- Front half of a plug-on obstacle sensor for a drone's roof.
- Datum: the seat on the roof, z = 0; the seam with the rear half, y = 0; forward positive.
- Well in the roof: 10.8 wide, 2.7 to each side of the seam, widened to 15 ahead of the seam only. The underside of its floor is at z -7.5. The floor is 11 wide; beside it the widened part is open below, and its side walls also end at z -7.5.
- The pod stays on in flight, comes off by hand at 5 to 15 N, and must not fit backwards.
- A four-pin plug, 8.4 × 3, points down at the seam, into a socket whose face is at z -5.7.
- Sensor board: 17.2 wide, 0.8 thick, underside at z 5.7, reaching 19 forward.
- 3 mm infrared lamps at z 9.3: one with its tip at y 20.1, one at each side in the seam with its tip at x ±14.2.
- A 4.8 mm receiver dome stands up through the top at the seam.
- A dark window covers the front.
- 200,000 a year.

With the side lamps, dome and plug in the seam, each half needs only open half-holes there, and the board slides in before the halves are glued. The shape is an ABS moulding, 26.6 × 11.8 mm at the seam, narrowing over 21.4 mm to the front.

Two snap legs, 1.1 mm thick and 2.6 wide, reach through the well beside its floor and catch under its side walls. They stand only ahead of the seam, so the pod cannot enter backwards. Going in, each bends 0.4 mm at about 1.7 N. With 48° barbs and friction of 0.35, the pair lets go at about 8 N. A spigot between them guides the plug.

Short ribs above and below the board, at x ±5, grip its front edge.

The front wall is 2 mm thick, with a recess of 1 mm for the window. The front lamp's tip sits in a 3.15 mm hole in what remains. Half-collars of 5.4 mm surround the side lamps and shield their tips.

The part in CadQuery (millimetres):

```python
"""Pod front. The origin lies in the seam, 9.3 above the seat; forward is -y."""

import math
import cadquery as cq

WALL = 1.2  # neck
THIN = 1.0  # the pod's other walls
DRAFT = 0.6
COVE = 0.5
GAP = 0.1  # round the spigot and the legs in the well
GATE_ROOM = 0.7
BOARD_T = 0.8
POD_Z = 69.8
POD_SEAT = 60.5
POD_MID = (0, 13.3, 5.9)
POD_FRONT = (21.4, 12.2, 5.6)
CREST, CREST_H = (6.4, 8.6), 0.6  # half widths of the flat on top
POD_NECK, SPIGOT, SPIGOT_H = (8, 6.3), (5.4, 2.7), 5.7  # half sizes; depth from the seat to the socket's face
CATCH_X, CATCH_T, CATCH_BARB = 7.5, 1.1, 0.4  # two snap legs ahead of the seam hold the pod with about 8 N, and let it in one way only
PORT_D = 5.4
PORT_HOLE = 3.15
PORT_OUT = 1.2
DOME_D = 4.8
POD_PLUG = (4.2, 1.5)
SOCKET_FLANGE = 0.8
WELL_DEEP = SPIGOT_H + SOCKET_FLANGE + THIN  # to the underside of its floor
POD_BOARD_Z = -3.6
POD_RAIL = 5


def centred(half_x, half_y, r=0):
    sketch = cq.Sketch().rect(2 * half_x, 2 * half_y)
    return sketch.vertices().fillet(r) if r else sketch


def stadium(half_w, half_h):
    return centred(half_w, half_h, half_h - 0.3)


def crest_outline(top, rise, foot):
    left, right = (-foot, top - 0.9), (foot, top - 0.9)
    return cq.Sketch().polygon([right, (CREST[0], top + rise), (-CREST[0], top + rise), left, right])


def between(first, second, length, origin=(0, 0, 0)):
    """A forward loft with straight sides from one outline to another."""
    return (
        cq.Workplane("XZ", origin=origin)
        .placeSketch(first, second.moved(cq.Location(cq.Vector(0, 0, length))))
        .loft(ruled=True)
    )


def prism(x0, x1, z0, z1, start, end, draft=DRAFT, r=0):
    """A rectangle in (x, z), extruded forward from start to end and narrowing by its draft."""
    half_x, half_z = (x1 - x0) / 2, (z1 - z0) / 2
    by = (end - start) * math.tan(math.radians(draft))
    return between(
        centred(half_x, half_z, r),
        centred(half_x - by, half_z - by, r and r - by),
        end - start,
        ((x0 + x1) / 2, -start, (z0 + z1) / 2),
    )


reach, half_w, half_h = POD_FRONT
seat = POD_SEAT - POD_Z
inside, board_top = reach - 2 * THIN, POD_BOARD_Z + BOARD_T

# shell, neck, spigot and side ports
front = between(stadium(*POD_MID[1:]), stadium(half_w, half_h), reach).faces("<Y").edges().fillet(0.4)
front = front.union(
    between(
        crest_outline(POD_MID[2], CREST_H, CREST[1] + 1.5),
        crest_outline(half_h, 0.15, CREST[1]),
        reach - 0.5,
    )
)
front = front.union(prism(-POD_NECK[0], POD_NECK[0], seat, 0.5 - POD_MID[2], 0, POD_NECK[1], r=0.5))
front = front.union(
    cq.Workplane("XY", origin=(0, GAP - SPIGOT[1], seat - SPIGOT_H + GATE_ROOM)).box(
        2 * (SPIGOT[0] - GAP), SPIGOT[1] - GAP, SPIGOT_H - GATE_ROOM + 0.5, centered=(True, False, False)
    )
)
front = front.union(cq.Workplane("YZ").circle(PORT_D / 2).extrude(POD_MID[1] + PORT_OUT, both=True))

# the room inside, with its far corners rounded, and the neck's hollow
room = (
    between(stadium(POD_MID[1] - THIN, POD_MID[2] - THIN), stadium(half_w - THIN, half_h - THIN), inside)
    .faces("<Y")
    .edges()
    .fillet(COVE)
)
front = front.cut(room)
front = front.cut(prism(WALL - POD_NECK[0], POD_NECK[0] - WALL, seat + WALL, 0, 0, POD_NECK[1] - WALL))

# the board's slots
for rail in (
    prism(POD_RAIL - 0.5, POD_RAIL + 0.5, 0.5 - half_h, POD_BOARD_Z - 0.1, inside - 3, inside + 0.2, -DRAFT),
    prism(POD_RAIL - 0.5, POD_RAIL + 0.5, board_top + 0.1, board_top + 1.1, inside - 1.3, inside + 0.2, -DRAFT),
):
    front = front.union(rail).union(rail.mirror("YZ"))

# in the seam: for the side emitters, the dome and the plug
front = (
    front.cut(cq.Workplane("YZ").circle(PORT_HOLE / 2).extrude(30, both=True))
    .cut(cq.Workplane("XY").circle((DOME_D + 0.1) / 2).extrude(30))
    .cut(prism(-POD_PLUG[0] - 0.12, POD_PLUG[0] + 0.12, -30, POD_BOARD_Z - 2, 0, POD_PLUG[1] + 0.05, 3))
    .cut(cq.Workplane("XY").box(40, 10, 40, centered=(True, False, True)))
)

# snap legs
face = CATCH_X - GAP
edge, crest = seat - WELL_DEEP, CATCH_X + CATCH_BARB
leg = (
    cq.Workplane("XZ")
    .polyline(
        [
            (face - CATCH_T, seat + 0.5),
            (face, seat + 0.5),
            (face, edge + 0.05),
            (crest, edge - 0.4),
            (crest, edge - 0.7),
            (face - 0.15, edge - 2),
            (face - CATCH_T, edge - 2),
        ]
    )
    .close()
    .extrude(SPIGOT[1] - GAP)
)
front = front.union(leg).union(leg.mirror("YZ"))

# recess and port in the front wall
front = front.cut(
    cq.Workplane("XZ", origin=(0, THIN - reach, 0)).placeSketch(stadium(half_w - THIN, half_h - THIN)).extrude(THIN)
)
front = front.cut(cq.Workplane("XZ", origin=(0, 3 - reach, 0)).circle(PORT_HOLE / 2).extrude(3))

result = front
```
